- Holds the two ball slides of a tank drawer in a slide stainer. 400 a year.
- Datum, mm: x from the drawer's middle, y back from the front panel, z up from the bench. It is welded to the floor's top at z = 70.
- Slides: 215 long from y = 4, on faces at x = ±180, centred at z = 210. M4 screws at y = 41 and 191, from inside.
- A filled drawer weighs 75 N. It travels 210 forward, which brings its centre of mass to about y = −135.
- Tanks hang down to z = 128 and pass over the front.
- A sill with its top at z = 86 and its back at y = 84, with cables on it, crosses below.
- The closed drawer front's back is at y = 2. A catch magnet, 14 long with an M4 stud, reaches back from there at x = 0, z = 114, and an M8 × 1 sensor at x = 120, z = 110, its face 2.5 behind the drawer front. The magnet is also what stops the closing drawer.
- Spilled solvent is possible.

Two side plates must stay parallel for the slides, yet the tanks need a free path between them. One U of 2 mm DC01, laser cut and bent three times, does both. It is 364 mm wide outside, so its inner faces lie at x = ±180.

The front web shrinks to a strip from z = 102 to 126. The tanks pass 2 mm above it, and sill and cables pass below. The same strip carries the magnet's 4.5 mm hole and the sensor's M8 × 1 thread. The sides are cut away below z = 102 as far back as y = 112, and reach the floor behind that.

A plain strip is too weak to stop the drawer. Even with its ends held firm, a push of 50 N at the magnet bows it by 50 × 360³ / (192 × 210 000 × 16) = 3.6 mm, and the drawer front strikes the sensor. So a flange is folded back along the strip's upper edge, 10 mm wide outside and ending 10 mm short of each side, where a 2 mm slit frees the bend. The angle is lopsided and gives a little in height too, so against the push its second moment of area counts as about 250 mm⁴. Even with its ends free to turn, it bows by only 50 × 360³ / (48 × 210 000 × 250) = 0.9 mm. Twist adds about 0.1 mm at the magnet, which leaves 1.5 mm of the sensor's 2.5 mm gap.

With the drawer out, the load tips about the front slide screws. Each rear screw holds 75 × 176 / 150 / 2 = 44 N and each front one 75 × 326 / 150 / 2 = 82 N, which is small for M4. The slide screws enter clinch nuts in 5.4 mm holes, since 2 mm sheet is thin for an M4 thread. Powder coating follows welding.

The part in build123d (millimetres):

```python
"""Drawer frame."""

from build123d import *

T = 2  # sheet of the frame and of the drawer front
BOTTOM = 65
FLOOR_T = 3
FLOOR = BOTTOM + T + FLOOR_T
FRAME_W = 364
FRAME_Y = 16
SLIDE_Y = 4
SLIDE_L = 215
SLIDE_Z = 210
RIM = 277
SENSOR_GAP = 2.5
X, Y, Z = Vector(1, 0, 0), Vector(0, 1, 0), Vector(0, 0, 1)
DOWN = (Align.CENTER, Align.CENTER, Align.MAX)
BOTH, CUT = (-1, 1), Mode.SUBTRACT


def at(point, out, along=None):
    """A place whose z points along out."""
    return Plane(point, x_dir=along or (Y if abs(out.X) > 0.5 else X), z_dir=out).location


def within(frames, places):
    return [f * p for f in frames for p in places]


def behind(places, depth):
    """Seats for nuts on the far side of a sheet."""
    return within(places, [Pos(0, 0, -depth) * Rot(180, 0, 0)])


SLIDES = [at((s * (FRAME_W / 2 - T), SLIDE_Y, SLIDE_Z), -s * X) for s in BOTH]
MAGNET, DRAWER_SENSOR = at((0, FRAME_Y, 114), -Y), at((120, T + SENSOR_GAP, 110), -Y)
CABINET_RAIL_HOLES = (37, 187)
FRAME_SCREWS = within(SLIDES, [Pos(x, 0, 1.2) for x in CABINET_RAIL_HOLES])
CLINCH = {3: (4.2, 6.3, 1.5), 4: (5.4, 7.9, 2), 5: (6.4, 8.7, 2)}
FRAME_NUTS = behind(FRAME_SCREWS, 1.2 + T)


def prism(axis, outline, start, end):
    """An outline of (u, v) or (u, v, corner radius), extruded along X, Y or Z."""
    plane = Plane.YZ.offset(start) if axis == X else Plane.XZ.offset(-start) if axis == Y else Plane.XY.offset(start)
    with BuildPart() as body:
        with BuildSketch(plane) as sketch:
            Polygon(*[p[:2] for p in outline], align=None)
            for u, v, radius in (p for p in outline if len(p) == 3):
                fillet(sketch.vertices().sort_by_distance((u, v, 0))[0], radius)
        extrude(amount=end - start, dir=axis)
    return body.part


def bent(axis, line, start, end, t=T, r=None):
    """Sheet folded along a line; the metal lies to the left of the line."""
    points, near, far = [Vector(p) for p in line], [], []
    lefts = [Z.cross(b - a).normalized() for a, b in zip(points, points[1:])]
    for p, before, after in zip(points, lefts[:1] + lefts, lefts + lefts[-1:]):
        turn = round(before.cross(after).Z)
        q = p + (before + after) * t / (1 + before.dot(after))
        near.append((p.X, p.Y, (r or t) + t * (turn > 0))[:2 + abs(turn)])
        far.append((q.X, q.Y, (r or t) + t * (turn < 0))[:2 + abs(turn)])
    return prism(axis, near + far[::-1], start, end)


def holes(d, places, depth=12):
    with Locations(*places):
        Cylinder(d / 2, depth, align=DOWN, mode=CUT)


half, back = FRAME_W / 2, SLIDE_Y + SLIDE_L
flange = half - T - 10  # half the length of the strip's flange
with BuildPart() as frame:
    add(bent(Z, [(-half, back), (-half, FRAME_Y), (half, FRAME_Y), (half, back)], FLOOR, SLIDE_Z + 20))
    add(prism(X, [(0, 0), (112, 0), (112, 102, 4), (0, 102)], -half, half), mode=CUT)  # over sill and wiring
    add(prism(X, [(0, 126), (FRAME_Y + 8, 126, 2), (FRAME_Y + 8, RIM), (0, RIM)], -half, half), mode=CUT)  # the tanks pass
    add(prism(X, [(0, 121), (FRAME_Y + 8, 121), (FRAME_Y + 8, RIM), (0, RIM)], -flange - T, flange + T), mode=CUT)  # leaves a slit at each end of the flange
    add(bent(X, [(FRAME_Y + 10, 126), (FRAME_Y, 126), (FRAME_Y, 118)], -flange, flange))  # stiffens the strip, which stops the drawer
    holes(CLINCH[4][0], FRAME_NUTS)
    holes(4.5, [MAGNET])
    holes(8, [DRAWER_SENSOR], 20)

result = frame.part
```
